Each robot has two belt motors that must slide to tension their belts, and each stands on one of these parts, so 400 are needed a year. Take the motor's axis as origin, with the belt pulling toward −x. The motor is 40 mm square and stands shaft down, with a 30 mm pilot and two M4 screws on 46 mm at 45° and 225°. Below lie two rails with M4 threads at x = −13 and 10, y = ±34. The motor must move 1.5 mm outward to tension the belt and 4 mm inward to enter it slack. A fixed face to push against lies at x = −31.3, from 3 to 11 mm above the rails, at y = ±26.5. The belt transmits up to 70 N.

A flat plate with two upturned tabs gives the seat and the adjustment in one piece. It is laser-cut from 4 mm DC01, bent, tapped and zinc-plated.

The plate is 40 x 78 mm, as long as the motor and wide enough to reach both rails. Four slots, 4.5 mm wide, allow the 1.5 and 4 mm of travel. A 30.3 mm hole locates the motor's pilot, and its two M4 screws go into threads in the plate, where 4 mm gives more than five turns.

The tabs stand at the belt's end, 4.8 mm from the fixed face. An M3 jack screw in each, 9.5 mm up, pushes the plate away and so tensions the belt. Two screws also keep the motor square to it. They sit at y = ±26.5, so their heads lie beside the motor, 3.7 mm clear, where a key reaches them. Once the belt is set, the four rail screws hold the plate by friction.

The part in CadQuery (millimetres):

```python
"""Motor plate. Slides on its slots; two jack screws in the tabs tension the belt."""

import math
import cadquery as cq

BEND_R = 2
THREADS = {3: (0.5, 3.4), 4: (0.7, 4.5), 5: (0.8, 5.5), 12: (1.75, 13.5)}
MOTOR_100 = dict(pcd=46, screws=(45, 225), pilot=30)
PLATE_L, PLATE_HALF, PLATE_T, PLATE_SCREW_XS = 40, 39, 4, (-13, 10)  # motor plates
SLIDE = 1.5
FIT_SLIDE = 4
TAB_X = 26.5
TAB_Y = 26.5
TAB_W = 9
TAB_H = 17
JACK_H = 9.5
PLATE_BORE = MOTOR_100["pilot"] + 0.3
RAIL_Y = 34


def polar(r, degrees):
    return r * math.cos(math.radians(degrees)), r * math.sin(math.radians(degrees))


def bolt_circle(d, angles):
    """Points on a circle at the given angles."""
    return [polar(d / 2, a) for a in angles]


def rail_holes(x, offsets):
    return [(x + dx, y) for dx in offsets for y in (-RAIL_Y, RAIL_Y)]


def bent_tab(y):
    """A tab that leaves the plate's edge and bends upwards."""
    outer_r = BEND_R + PLATE_T
    return (
        cq.Workplane("XZ", origin=(0, y, 0))
        .moveTo(-PLATE_L / 2, 0)
        .lineTo(outer_r - TAB_X, 0)
        .tangentArcPoint((-TAB_X, outer_r), relative=False)
        .lineTo(-TAB_X, TAB_H)
        .lineTo(PLATE_T - TAB_X, TAB_H)
        .lineTo(PLATE_T - TAB_X, outer_r)
        .tangentArcPoint((outer_r - TAB_X, PLATE_T), relative=False)
        .lineTo(-PLATE_L / 2, PLATE_T)
        .close()
        .extrude(TAB_W / 2, both=True)
    )


plate = (
    cq.Workplane("XY")
    .box(PLATE_L, 2 * PLATE_HALF, PLATE_T, centered=(True, True, False))
    .edges("|Z")
    .fillet(2)
)
for side in (-1, 1):
    plate = plate.union(bent_tab(side * TAB_Y))

slot_w = THREADS[4][1]
plate = (
    plate
    .pushPoints([(0, 0)])
    .circle(PLATE_BORE / 2)
    .cutBlind(PLATE_T)
    .pushPoints(bolt_circle(MOTOR_100["pcd"], MOTOR_100["screws"]))
    .circle(2)
    .cutBlind(PLATE_T)
    .pushPoints(rail_holes((FIT_SLIDE - SLIDE) / 2, PLATE_SCREW_XS))
    .slot2D(SLIDE + FIT_SLIDE + slot_w, slot_w)
    .cutBlind(PLATE_T)
)

jack_holes = (
    cq.Workplane("YZ", origin=(-TAB_X, 0, 0))
    .pushPoints([(side * TAB_Y, JACK_H) for side in (-1, 1)])
    .circle(1.5)
    .extrude(PLATE_T)
)

result = plate.cut(jack_holes)
```
